Datum: waist axis, z up from the waist joint's face, x ahead, y across; mm.
- This link of a small robot turns on the waist and carries the shoulder joint, whose axis lies along y at z 139.
- Waist reducer below: flange Ø90, pilot Ø50 × 2, eight M3 on Ø82. Cables rise through its 21 mm bore, in a tube whose Ø28 × 2 collar lies on top of the pilot.
- Shoulder reducer on y −30: six M4 on Ø71. A bearing holder enters there, with a flange Ø50 × 2 and behind it a Ø25 boss.
- Opposite, on y 40: a hollow trunnion, pilot Ø66, flange Ø91, four M4 on Ø78, in line with the holder.
- Motor mount between them, on y −21: M4 at (x 9.2, z 66.1), (−46.8, 76.1), (−51.3, 31.1). It brings 12 W of heat.
- The shoulder's brake stands on the same face, on two M3 posts at (x −25.55, z 153.75) and (25.55, 124.25).
- A Ø12 stop pin points down at y −53 and takes 2 kN, 11.8 mm below the face.
- Joint torque: 62 N m at the shoulder, 24 at the waist.
- The base's rim surrounds the floor up to z 8, Ø136.8 inside.
- A cable clamp and an earth wire take an M4 screw each.
- Plastic covers hide it; low down they are Ø143 inside. Their M3 screws enter along y: at (x 6, z 34) on y ±68, at (18, 79) on y 43.7 and at (−48.5, 100.5) on y 43.3. 800 a year.

Two upright walls on a round floor hold both ends of the shoulder joint. I cast them in one piece of A356, on its side, with the parting through the waist axis. Each wall then draws freely from the sand. Covers hide it, so it stays unpainted.

Holder and trunnion must share an axis. Both seats are therefore bored from the far side in one set-up: the 66 mm bore first, and through it the 25 mm one.

The near wall is milled on both faces to 9 mm. Its inner face must be flat, to take the motor's heat as well as its screws. The far wall is 8 mm thick round the trunnion and the floor about 9. Lower down the walls' outer faces stay as cast, which leaves the near wall up to 11.5 mm thick and the far one up to 10.5.

The stop pin would have little hold in the floor alone. A boss beside the near wall gives it a reamed seat 23 mm deep. Lugs and ribs reach out to the covers, and a boss on the far wall takes a cable clamp.

The model, in build123d:

```python
"""Shoulder. Here z is up from the bench, so the waist joint's face is at z 161. J1 is the waist joint, J2 the shoulder joint."""

from math import cos, dist, radians, sin, tan
from typing import NamedTuple
from build123d import *

def polar(radius, angle, centre=(0, 0)):
    return centre[0] + radius * cos(radians(angle)), centre[1] + radius * sin(radians(angle))


def bolt_circle(diameter, count, start=0, centre=(0, 0)):
    return [polar(diameter / 2, start + 360 * k / count, centre) for k in range(count)]


def turned(points, angle, centre=(0, 0)):
    return [polar(v, angle + 90, polar(u, angle, centre)) for u, v in points]


SHOULDER_HEIGHT = 300
CENTRE = [(0, 0)]
CAST_DRAFT, MOULD_DRAFT, STOCK, LEAD_IN = 1, 1, 1.5, 0.5
FIT, LOOSE_FIT, PRESS = 0.02, 0.08, 0.03  # play of pilots and bonded bearings, play of trunnion pilots and cover seats, interference of pins
COVER_WALL = 2.5
PITCH = {3: 0.5, 4: 0.7, 5: 0.8, 8: 0.75}  # M8 is a fine thread
DRILL_POINT = 118


class Reducer(NamedTuple):
    """A strain wave unit with a crossed roller bearing. Its flange stands on z = 0; its small end is at z = length."""
    flange_d: float
    flange: float
    flange_pcd: float
    flange_m: int
    body_d: float
    body: float
    end_d: float
    length: float
    end_pcd: float
    end_m: int
    pilot_d: float
    wave_d: float
    shaft_d: float
    bore: float
    cup: float = 0


HOLLOW_20 = Reducer(90, 8, 82, 3, 74, 16, 70, 34, 60, 4, 50, 50, 30, 21)  # J1; at 50:1, 25 N m rated and 56 repeated peak
SIZE_17 = Reducer(79, 8, 71, 4, 63, 34, 42, 37, 27, 5, 50, 42, 6, 10, 26)  # J2 and J3, long cup of the CSG-17-2UH class; 31 N m rated, 51 average, 70 repeated peak
PILOT = 2
PILOT_PLAY = 0.3  # a pilot ends this far short of its bore's floor, so that the flange alone seats
SPAN = {"J1": 60, "J2": 93.5, "J3": 127.4, "J4": 39.7, "J5": 66}  # belts of 246, 291, 339, 195 and 192 mm
TOWARD = {"J1": -27, "J2": 74, "J3": 90, "J4": -38, "J5": -15}  # from the motor to its reducer
HOLDER_BOSS_D = 25
BRAKE_POSTS = bolt_circle(59, 2)
BRAKE_TURN = 150
TUBE_COLLAR = 2
J1_PIN = 12
J1_PIN_DEPTH = 23
J1_SEAT = 127
J1_STOP_R = 53
TOWER_HALF = 46.5
TOWER_NECK = 33
DRUM_SCREW = (6, 195)
LUG_END = 68
TOWER_SCREWS = [(18, 240), (-48.5, 261.5)]  # in the far flanks of the front and the rear cover
FLOOR_UNDER, FLOOR_T, FLOOR_R = J1_SEAT + HOLLOW_20.length, 8, 65
NEAR_WALL, FAR_WALL, WALL_R, WALL_REAR = (-30, -21), (32, 40), 45, -58
J1_PIN_AT, J1_BOSS_HALF, J1_BOSS_TOP = (0, -J1_STOP_R), 13, 192
SHOULDER_CLAMP, SHOULDER_CLAMP_SEAT = (24.5, 252), 14  # on a boss of the far wall
SHOULDER_EARTH, SHOULDER_EARTH_SEAT = (sum(NEAR_WALL) / 2, 272), -46  # in the near wall's rear edge
J2_AXIS = (0, SHOULDER_HEIGHT)
J2_MOTOR = polar(-SPAN["J2"], TOWARD["J2"], J2_AXIS)
SADDLE_TURN = 90 - TOWARD["J2"]
SADDLE_SLOTS = [(17, -35), (27, 21), (-18, 25.5)]
TRUNNION_D = 91
TRUNNION_PILOT = 66
TRUNNION_PCD = 78


def way_of(way):
    return Vector(*[float(way[0] + "1") * (axis == way[1]) for axis in "XYZ"])


def sketch_plane(way, level):
    return {"X": Plane.YZ.offset(level), "Y": Plane.XZ.offset(-level), "Z": Plane.XY.offset(level)}[way[1]]


def spot(way, level, at=(0, 0), turn=0):
    """The place at a point of a face, with z along way and x at the angle turn."""
    plane = sketch_plane(way, level)
    origin = plane.from_local_coords(tuple(at))
    return Location(Plane(origin, plane.from_local_coords(polar(1, turn, at)) - origin, way_of(way)))


def spots(way, level, points):
    return [spot(way, level, at) for at in points]


def disc(diameter, at=(0, 0)):
    with BuildSketch() as sketch:
        with Locations(at):
            Circle(diameter / 2)
    return sketch.sketch


def outline(*corners):
    """A polygon through corners (u, v) or (u, v, radius)."""
    with BuildSketch() as sketch:
        Polygon(*[corner[:2] for corner in corners], align=None)
        for u, v, *radius in corners:
            if radius and radius[0]:
                fillet(sketch.vertices().sort_by_distance((u, v, 0))[0], radius[0])
    return sketch.sketch


def slab(u0, u1, v0, v1, radius=0):
    return outline((u0, v0, radius), (u1, v0, radius), (u1, v1, radius), (u0, v1, radius))


def prism(sketch, axis, start, end, draft=0, edge=0):
    """A sketch extruded along an axis from start to end. It narrows by draft; edge rounds its far end."""
    way = ("+" if end > start else "-") + axis
    along, plane = way_of(way), sketch_plane(way, start)
    solid = Solid.extrude(plane.location * sketch.face(), along * abs(end - start))
    if draft:
        sides = [face for face in solid.faces() if abs(face.normal_at().dot(along)) < 0.5]
        solid = solid.draft(sides, Plane(plane.origin, z_dir=along), draft)
    if edge:
        solid = solid.fillet(edge, solid.faces().sort_by(Axis((0, 0, 0), along))[-1].edges())
    return solid


def rod(diameter, start, end, at=(0, 0), axis="Z", draft=0, edge=0):
    return prism(disc(diameter, at), axis, start, end, draft, edge)


def parted(sketch, axis, low, high, at=0):
    """A cast prism, drafted both ways from its parting."""
    return prism(sketch, axis, at, low, CAST_DRAFT).fuse(prism(sketch, axis, at, high, CAST_DRAFT))


def lathe_section(profile):
    """The half section through points (diameter, z) or (diameter, z, chamfer)."""
    with BuildSketch(Plane.XZ) as sketch:
        Polygon(*[(d / 2, z) for d, z in chamfered(profile)], align=None)
    return sketch.sketch


def chamfered(profile):
    points = []
    for k, (d, z, *size) in enumerate(profile):
        if not size:
            points.append((d, z))
            continue
        for other in (profile[k - 1], profile[(k + 1) % len(profile)]):
            share = size[0] / dist((d / 2, z), (other[0] / 2, other[1]))
            points.append((d + (other[0] - d) * share, z + (other[1] - z) * share))
    return points


def keep(solid):
    add(solid, mode=Mode.INTERSECT)


class Hole(NamedTuple):
    """Holes from a face at level. kind: drill, tap or ream; sink: the diameter of a countersink."""
    name: str
    kind: str
    way: str
    level: float
    at: list
    d: float
    depth: float
    sink: float = 0


class Seat(NamedTuple):
    """Round recesses from mouth to floor. kind: spot (faced or counterbored), mill, bore (H7, with a lead-in),
    line (H7, bored through the seat opposite in the same set-up) or lead-in (the chamfer of such a bore)."""
    name: str
    kind: str
    way: str
    mouth: float
    floor: float
    at: list
    d: float


class Pocket(NamedTuple):
    """An outline milled from mouth to floor; its corners suit the cutter."""
    name: str
    way: str
    mouth: float
    floor: float
    shape: Sketch
    cutter: float


def pilot_hole(hole):
    """Diameter and depth of the drill that goes first."""
    if hole.kind == "tap":
        return round(hole.d - PITCH[hole.d] + 0.01, 1), hole.depth + 2 * PITCH[hole.d]
    return (round(hole.d - 0.2, 1), hole.depth + 1) if hole.kind == "ream" else (hole.d, hole.depth)


def feature_solids(feature):
    if isinstance(feature, Pocket):
        return [prism(feature.shape, feature.way[1], feature.floor, feature.mouth)]
    d = feature.d
    if isinstance(feature, Seat):
        level, depth = feature.mouth, abs(feature.mouth - feature.floor)
        mouth = [(d + 2 * LEAD_IN, 0), (d, -LEAD_IN)] if feature.kind in ("bore", "lead-in") else [(d, 0)]
        profile = [(0, 0), *mouth, (d, -depth), (0, -depth)]
    else:
        level, (drill, deep) = feature.level, pilot_hole(feature)
        mouth = [(feature.sink + 2, 1), (d, (d - feature.sink) / 2)] if feature.sink else [(d, 1)]
        step = [(d, -feature.depth), (drill, -feature.depth)] if drill < d else []
        profile = [(0, 1), *mouth, *step, (drill, -deep), (0, -deep - drill / 2 / tan(radians(DRILL_POINT / 2)))]
    tool = Solid.revolve(lathe_section(profile).face(), 360, Axis.Z)
    return [place * tool for place in spots(feature.way, level, feature.at)]


def machine(features):
    """Takes the features out of the part that is being built."""
    for feature in features:
        add(feature_solids(feature), mode=Mode.SUBTRACT)


def slope(height, draft=MOULD_DRAFT):
    return height * tan(radians(draft))


def tower_flank(x):
    return TOWER_HALF - slope(abs(x), 0.7)


def flange_screws(reducer, count, start=0, centre=(0, 0)):
    return bolt_circle(reducer.flange_pcd, count, start, centre)


J1_TURNING = flange_screws(HOLLOW_20, 8, 22.5)
J2_FIXED = flange_screws(SIZE_17, 6, 0, J2_AXIS)
SADDLE_SCREWS = turned(SADDLE_SLOTS, TOWARD["J2"] + SADDLE_TURN, J2_MOTOR)
J2_BRAKE_POSTS = turned(BRAKE_POSTS, BRAKE_TURN, J2_AXIS)
TRUNNION_SCREWS = bolt_circle(TRUNNION_PCD, 4, 45)
TOWER_RIB, TOWER_SEATS = TOWER_HALF - COVER_WALL + STOCK, [(x, z, tower_flank(x) - COVER_WALL - LOOSE_FIT) for x, z in TOWER_SCREWS]


def shoulder_casting():
    stock, top, neck = STOCK + 1, SHOULDER_HEIGHT + WALL_R + 5, TOWER_NECK - 5.5
    under, floor = FLOOR_UNDER - stock, FLOOR_UNDER + FLOOR_T + 1
    (a, b), (c, d), edge = (NEAR_WALL[0] - stock, NEAR_WALL[1] + stock), (FAR_WALL[0], FAR_WALL[1] + stock), FLOOR_R + 5
    section = outline((-edge, under), (edge, under), (edge, floor), (d, floor, 4), (d, top), (c, top), (c, floor, 5),
                      (b, floor, 5), (b, top), (a, top), (a, floor, 4), (-edge, floor))
    with BuildSketch() as far:
        add(disc(2 * WALL_R, J2_AXIS))
        add(outline((-30, under), (neck, under), (neck, SHOULDER_HEIGHT), (1 - WALL_R, SHOULDER_HEIGHT + 5), (-56.5, 250, 3), (-1.5, 247, 12), (-1.5, 186, 8), (-30, floor + 6)))
    with BuildSketch() as near:
        add(disc(2 * WALL_R, J2_AXIS))
        add(outline((-38, under), (neck, under), (neck, SHOULDER_HEIGHT), (1 - WALL_R, SHOULDER_HEIGHT + 5), (WALL_REAR + 3, 240, 30), (WALL_REAR, 183, 4), (-38, floor + 4, 4)))
    with BuildPart() as shoulder:
        add([prism(near.sketch, "Y", a - 5, b + 6), prism(far.sketch, "Y", c - 6, d + 5)])
        keep(parted(section, "X", -edge, edge))
        pin_boss = parted(slab(-edge, NEAR_WALL[0], under + 2, J1_BOSS_TOP), "X", -J1_BOSS_HALF, J1_BOSS_HALF)
        add(rod(2 * FLOOR_R, under - 1, J1_BOSS_TOP + 1) & (parted(slab(-edge, edge, under, floor), "X", -edge, edge) + pin_boss))
        for side, root in ((-1, NEAR_WALL[0]), (1, FAR_WALL[1])):
            add(parted(slab(root, side * (LUG_END + STOCK), DRUM_SCREW[1] - 6, DRUM_SCREW[1] + 6), "X", -1, 12))
        for x, z in TOWER_SCREWS:
            add(parted(slab(c + 6, TOWER_RIB, z - 4, z + 4), "X", min(x - 5, -1), max(x + 5, 1)))
        add(parted(Pos(SHOULDER_CLAMP) * slab(-6.5, 12, -6.5, 6.5, 2), "X", -1, SHOULDER_CLAMP_SEAT + 12))
    return shoulder.part


SHOULDER_FEATURES = [
    Pocket("J1 face", "-Z", FLOOR_UNDER - 3, FLOOR_UNDER, disc(2 * FLOOR_R + 16), 63),
    Seat("J1 pilot", "bore", "-Z", FLOOR_UNDER, FLOOR_UNDER + PILOT + PILOT_PLAY, CENTRE, HOLLOW_20.pilot_d + FIT),
    Seat("Tube collar", "mill", "-Z", FLOOR_UNDER + PILOT + PILOT_PLAY, FLOOR_UNDER + PILOT + TUBE_COLLAR, CENTRE, HOLLOW_20.bore + 7.1),
    Seat("Cable way", "mill", "-Z", FLOOR_UNDER + PILOT + TUBE_COLLAR, FLOOR_UNDER + FLOOR_T + 2, CENTRE, HOLLOW_20.bore + 3),
    Hole("J1 screws", "tap", "-Z", FLOOR_UNDER, J1_TURNING, 3, 10),
    Hole("J1 stop pin", "ream", "-Z", FLOOR_UNDER, [J1_PIN_AT], J1_PIN - PRESS, J1_PIN_DEPTH, J1_PIN + 2 * LEAD_IN),
    Pocket("J2 face", "-Y", NEAR_WALL[0] - 3, NEAR_WALL[0], slab(WALL_REAR - 12, 58, DRUM_SCREW[1] + 8, SHOULDER_HEIGHT + 52, 10), 18),
    Seat("Holder flange", "mill", "-Y", NEAR_WALL[0], NEAR_WALL[0] + PILOT, [J2_AXIS], SIZE_17.pilot_d + 1),
    Seat("Holder pilot", "lead-in", "-Y", NEAR_WALL[0] + PILOT, NEAR_WALL[1], [J2_AXIS], HOLDER_BOSS_D + FIT),
    Seat("Near lug", "spot", "-Y", -LUG_END - STOCK, -LUG_END, [DRUM_SCREW], 20),
    Hole("J2 reducer screws", "tap", "-Y", NEAR_WALL[0], J2_FIXED, 4, 13),
    Hole("Brake posts", "tap", "-Y", NEAR_WALL[0], J2_BRAKE_POSTS, 3, 12.5),
    Hole("Saddle screws", "tap", "-Y", NEAR_WALL[0] - 2.5, SADDLE_SCREWS, 4, 15.5),
    Hole("Near cover screw", "tap", "-Y", -LUG_END, [DRUM_SCREW], 3, 8),
    Pocket("Trunnion face", "+Y", TOWER_RIB, FAR_WALL[1], disc(TRUNNION_D + 6, J2_AXIS), 18),
    *[feature for x, z, seat in TOWER_SEATS for feature in (
        Pocket("Cover seat", "+Y", TOWER_RIB, seat, slab(min(x, 0) - 10, max(x, 0) + 10, z - 6, z + 6, 5.2), 10), Hole("Tower screw", "tap", "+Y", seat, [(x, z)], 3, 7))],
    Seat("Trunnion pilot", "bore", "+Y", FAR_WALL[1], FAR_WALL[0] - 1, [J2_AXIS], TRUNNION_PILOT),
    Seat("Holder pilot", "line", "+Y", NEAR_WALL[1] + 3, NEAR_WALL[0] + 1, [J2_AXIS], HOLDER_BOSS_D + FIT),
    Seat("Far lug", "spot", "+Y", LUG_END + STOCK, LUG_END, [DRUM_SCREW], 20),
    Hole("Trunnion screws", "tap", "+Y", FAR_WALL[1], turned(TRUNNION_SCREWS, 0, J2_AXIS), 4, 10),
    Hole("Way to a tension screw", "drill", "+Y", FAR_WALL[1] + 2.5, SADDLE_SCREWS[:1], 10, 12),
    Hole("Far cover screw", "tap", "+Y", LUG_END, [DRUM_SCREW], 3, 8),
    Pocket("Belt side of the wall", "-X", WALL_REAR - 1, 30, slab(NEAR_WALL[1], NEAR_WALL[1] + 19, FLOOR_UNDER + FLOOR_T + 2, SHOULDER_HEIGHT + 56, 9.2), 18),
    Pocket("Clamp seat", "-X", -2, SHOULDER_CLAMP_SEAT, Pos(SHOULDER_CLAMP) * slab(-13, 6, -16, 16, 9.2), 18),
    Seat("Earth seat", "spot", "-X", SHOULDER_EARTH_SEAT - 6, SHOULDER_EARTH_SEAT, [SHOULDER_EARTH], 14),
    Hole("Clamp screw", "tap", "-X", SHOULDER_CLAMP_SEAT, [SHOULDER_CLAMP], 4, 7),
    Hole("Earth screw", "tap", "-X", SHOULDER_EARTH_SEAT, [SHOULDER_EARTH], 4, 9),
]
blank = shoulder_casting()
features = SHOULDER_FEATURES

with BuildPart() as piece:
    add(blank)
    machine(features)

result = piece.part
```
